Four fingertips hang on sliding blocks along one bar, which a motor arm beside the little finger moves through the hand's full stroke. The bar plugs into a 7 mm thick holder, with a round 4.1 mm hole for the first 3.4 mm and two flats 3 mm apart beyond. A 0.8 mm blade crosses behind the holder, 1 mm from the bar's axis on its upper, forward side, to keep it in. The flats are square to a line that points 53.5° below forward. From the centre of the hole's hand-side face, with x forward, y toward the arm and z up, the blocks sit near (−13, −29, 6), (−13, −65, −19), (−18, −90, −19) and (−27, −112, −10). Their slots are 4.4 mm wide, and a 3 mm wide clip of 3.55 mm bore ends the row. The load is 38 N, shared or all on the last block, reversing for hours a day. It touches skin and is wiped with disinfectant; 500 a year.

Hole and slots settle a 4 mm round wire, so strength must come from the steel. Shared load, about 75 mm out, gives 38 × 75 / 6.3 = 450 MPa at the holder. The last block alone gives 680 MPa. The first bend is worse. It starts 8.5 mm out, and its 6 mm radius raises the stress on its inside by a third: 38 × 66 / 6.3 × 1.33 = 530 MPa shared, and 38 × 103 / 6.3 × 1.33 = 830 MPa from the last block alone. I use stainless 420, bent soft and then hardened to 48 HRC, where it yields at about 1350 MPa, so it keeps its shape. But such steel stands endless reversals only up to about 700 MPa. With all the load on the last block, the bar as drawn will crack at that bend in time, and 680 MPa at the holder leaves next to no margin. Before the bar is sold, a fatigue test with 38 N on the last block must show its life, and the bar must be replaced at a fixed interval well within that.

The wire is bent in straights with radii of 6 to 20 mm. It makes a loop near the holder, then steps down and across to the four finger positions. The bends under the last three fingers have 20 mm radii, so the blocks can follow them.

The bar stays round where it enters the holder. Its flats, 2.96 mm apart, start 2.4 mm inside and run out in a 2 mm radius, away from the peak stress. A notch 1.2 mm wide takes the blade. A groove of 3.6 mm diameter near the far end holds the clip. Polishing helps both cleaning and fatigue.

CAD program (FreeCAD, mm):

```python
"""Finger bar."""

import math
import FreeCAD as App
import Part
from FreeCAD import Vector

RUN = 0.04
OUTER_ANGLE = 46
HOLDER_ANGLE = -7.5
HOLDER_T = 7
HOLE_FLATS = 3
BLADE_T = 0.8
BLADE_EDGE = 1
BAR_D = 4
BAR_OVER = 3.2
BAR_END = 0.5
NOTCH_W, NOTCH_PLAY = 1.2, 0.1  # wide enough for the blade to lift a little as it snaps shut, with play under its edge
BAR_FLATS, BAR_FLATS_FROM, BAR_FLATS_ROOT = HOLE_FLATS - RUN, 1.7, 2  # the flats run out in that radius, a third of the way into the holder
BAR_CORNERS = [(0, -15, 0), (9, -13, 22), (-7, -15, 41), (-25, -17, 35), (-15, -21, 16), (-10, -41, -8), (-13, -62, -19), (-17, -88, -20), (-26, -111, -11), (-41, -135, 20)]
BAR_RADII = [6, 16, 8, 8, 10, 20, 20, 20, 20]
CLIPS = [(4, 0.45), (9, 0.72)]
CLIP_T = 3
CLIP_GROOVE = (3.6, CLIP_T + 0.2)  # the end clip sits in it


def rounded_path(corners, radii):
    """Straights and arcs along a row of corners, with one radius for each corner that has two legs."""
    points = [Vector(*c) for c in corners]
    edges, at = [], points[0]
    for before, corner, after, radius in zip(points, points[1:], points[2:], radii):
        a, b = (before - corner).normalize(), (after - corner).normalize()
        half = a.getAngle(b) / 2
        crest = corner + (a + b).normalize() * (radius / math.sin(half) - radius)
        start = corner + a * (radius / math.tan(half))
        end = corner + b * (radius / math.tan(half))
        edges += [Part.LineSegment(at, start).toShape(), Part.Arc(start, crest, end).toShape()]
        at = end
    return [*edges, Part.LineSegment(at, points[-1]).toShape()]


BAR_POINTS = [(0, HOLDER_T + BLADE_T + BAR_OVER, 0), *BAR_CORNERS]
SEAT_PLACE = App.Placement(Vector(), App.Rotation(Vector(0, 1, 0), OUTER_ANGLE - HOLDER_ANGLE))  # its x runs along the holder


def on_bar(leg, share):
    """A point of that leg of the bar, and the leg's direction."""
    a, b = Vector(*BAR_POINTS[leg]), Vector(*BAR_POINTS[leg + 1])
    return a + (b - a) * share, (b - a).normalize()


path = Part.Wire(rounded_path(BAR_POINTS, BAR_RADII))
profile = Part.makeCircle(BAR_D / 2)  # its seam starts on a flat
profile.Placement = SEAT_PLACE * App.Placement(Vector(*BAR_POINTS[0]), App.Rotation(Vector(1, 0, 0), 90))
bar = path.makePipeShell([Part.Wire([profile])], True, False)
bar = bar.makeChamfer(BAR_END, [face.Edges[0] for face in bar.Faces if isinstance(face.Surface, Part.Plane)])

# two flats key the bar in its holder
flat = Part.makeBox(2 * BAR_D, 2 * BAR_POINTS[0][1], 2 * BAR_D, Vector(BAR_FLATS / 2, BAR_FLATS_FROM, -BAR_D))
root = Vector(BAR_FLATS / 2, BAR_FLATS_FROM, 0)
flat = flat.makeFillet(BAR_FLATS_ROOT, [e for e in flat.Edges if (e.CenterOfMass - root).Length < 1e-4])
for side in (flat, flat.rotated(Vector(), Vector(0, 1, 0), 180)):
    bar = bar.cut(side.transformed(SEAT_PLACE.toMatrix()))

# the blade's edge lies in this notch and keeps the bar in
notch = Part.makeBox(2 * BAR_D, NOTCH_W, BAR_D, Vector(-BAR_D, HOLDER_T - 0.05, BLADE_EDGE - NOTCH_PLAY))
bar = bar.cut(notch.transformed(SEAT_PLACE.toMatrix()))

point, along = on_bar(*CLIPS[-1])
point = point + along * ((CLIP_T - CLIP_GROOVE[1]) / 2)
groove = Part.makeCylinder(BAR_D, CLIP_GROOVE[1], point, along)
groove = groove.cut(Part.makeCylinder(CLIP_GROOVE[0] / 2, CLIP_GROOVE[1], point, along))
bar = bar.cut(groove)

result = bar
Part.show(result)
```
